This piece fixes an attic ladder's power arm to a flat wooden ceiling frame, with four 1/4 in lag screws on a 44 mm square. At the centre of that square it carries a post: a 12 mm spacer seats 11 mm out from the frame, held by a 7.5 mm rivet shank whose spun tail, 11 mm across and 2.5 mm high, must stay clear of the wood, while a swinging bar passes 14 mm from the frame. The post is pushed sideways with 720 N, 12 mm out from the seat, and tilted by a further 13 N m; the attic is unheated with some condensation, and 50,000 are needed a year.

The seat must stand 11 mm out and leave room behind it for the tail. One drawn dome in 3 mm sheet does both. It rises 8 mm, so the tail ends 5.5 mm short of the wood.

The post puts 720 × 0.012 + 13, or about 21.6 N m, into the crown. I estimate 284 MPa there, to be tested, and choose S355, which yields at 355 MPa, zinc plated.

The crown is flat over 16 mm to seat the 12 mm spacer. The dome is 47 mm across, with a 6 mm foot radius, two thicknesses, for drawing. The flange moves inward during the draw, so the outline, the 7.7 mm centre hole and the four 7 mm screw holes are cut afterwards.

The outline is 62 × 60 mm, with two edges that dip toward the dome. The screw heads overlap the dome's foot slightly, which I accept.

The model, in FreeCAD:

```python
"""Pivot plate."""

import math

import FreeCAD as App
import Part
from FreeCAD import Vector

plate_w = 62
plate_h = 60
plate_t = 3
waist = 53
waist_arc_r = 95
waist_r = 12
screw_pitch = 44
screw_hole = 7  # clears a 1/4 in lag screw
dome_d = 47
dome_rise = 8
crown_d = 16  # flat seat for the spacer
foot_r = 6
hole_play = 0.2  # round a shank
pivot_shank_d = 7.5
dome_top = plate_t + dome_rise


def dome_sheet():
    """The drawn sheet, before it is trimmed and pierced."""
    crown_r = crown_d / 2
    run = dome_d / 2 - crown_r
    dome_r = (run**2 + dome_rise**2) / (2 * dome_rise)
    dome_z = dome_top - dome_r  # height of the dome arc's centre

    # the foot arc touches both the dome arc and the flat flange
    rise = plate_t + foot_r - dome_z
    reach = math.sqrt((dome_r + foot_r) ** 2 - rise**2)
    foot_x = crown_r + reach

    dome_centre = Vector(crown_r, 0, dome_z)
    foot_centre = Vector(foot_x, 0, plate_t + foot_r)
    end_dir = (foot_centre - dome_centre).normalize()
    # both arcs sweep between end_dir and the vertical
    mid_dir = (end_dir + Vector(0, 0, 1)).normalize()

    def dome_end(r):
        return dome_centre + end_dir * r

    def dome_arc(r):
        top = dome_centre + Vector(0, 0, r)
        return Part.Arc(top, dome_centre + mid_dir * r, dome_end(r)).toShape()

    def foot_arc(r, start):
        bottom = foot_centre - Vector(0, 0, r)
        return Part.Arc(start, foot_centre - mid_dir * r, bottom).toShape()

    inner_r = dome_r - plate_t
    upper = Part.makePolygon([Vector(0, 0, dome_top), Vector(crown_r, 0, dome_top)])
    flange = Part.makePolygon(
        [
            Vector(foot_x, 0, plate_t),
            Vector(plate_w, 0, plate_t),
            Vector(plate_w, 0, 0),
            Vector(foot_x, 0, 0),
        ]
    )
    lower = Part.makePolygon(
        [
            Vector(crown_r, 0, dome_top - plate_t),
            Vector(0, 0, dome_top - plate_t),
            Vector(0, 0, dome_top),
        ]
    )
    edges = (
        upper.Edges
        + [dome_arc(dome_r), foot_arc(foot_r, dome_end(dome_r))]
        + flange.Edges
        + [foot_arc(foot_r + plate_t, dome_end(inner_r)), dome_arc(inner_r)]
        + lower.Edges
    )
    profile = Part.Face(Part.Wire(edges))
    return profile.revolve(Vector(0, 0, 0), Vector(0, 0, 1), 360)


def waist_arc(start, end):
    chord = end - start
    sag = waist_arc_r - math.sqrt(waist_arc_r**2 - (chord.Length / 2) ** 2)
    outward = Vector(-chord.y, chord.x, 0).normalize()
    return Part.Arc(start, (start + end) * 0.5 + outward * sag, end).toShape()


back = Vector(0, waist / 2, 0)
back_right = Vector(plate_w / 2, plate_h / 2, 0)
front_right = Vector(plate_w / 2, -plate_h / 2, 0)
front = Vector(0, -waist / 2, 0)
front_left = Vector(-plate_w / 2, -plate_h / 2, 0)
back_left = Vector(-plate_w / 2, plate_h / 2, 0)

outline_wire = Part.Wire(
    [
        waist_arc(back, back_right),
        Part.LineSegment(back_right, front_right).toShape(),
        waist_arc(front_right, front),
        waist_arc(front, front_left),
        Part.LineSegment(front_left, back_left).toShape(),
        waist_arc(back_left, back),
    ]
)
outline = Part.Face(outline_wire).extrude(Vector(0, 0, dome_top))
waist_edges = [
    e for e in outline.Edges if all(abs(v.X) < 1e-6 for v in e.Vertexes)
]
outline = outline.makeFillet(waist_r, waist_edges)

holes = [Part.makeCylinder((pivot_shank_d + hole_play) / 2, dome_top)]
for x in (-screw_pitch / 2, screw_pitch / 2):
    for y in (-screw_pitch / 2, screw_pitch / 2):
        holes.append(Part.makeCylinder(screw_hole / 2, dome_top, Vector(x, y, 0)))

plate = dome_sheet().common(outline).cut(holes)

result = plate
Part.show(result)
```
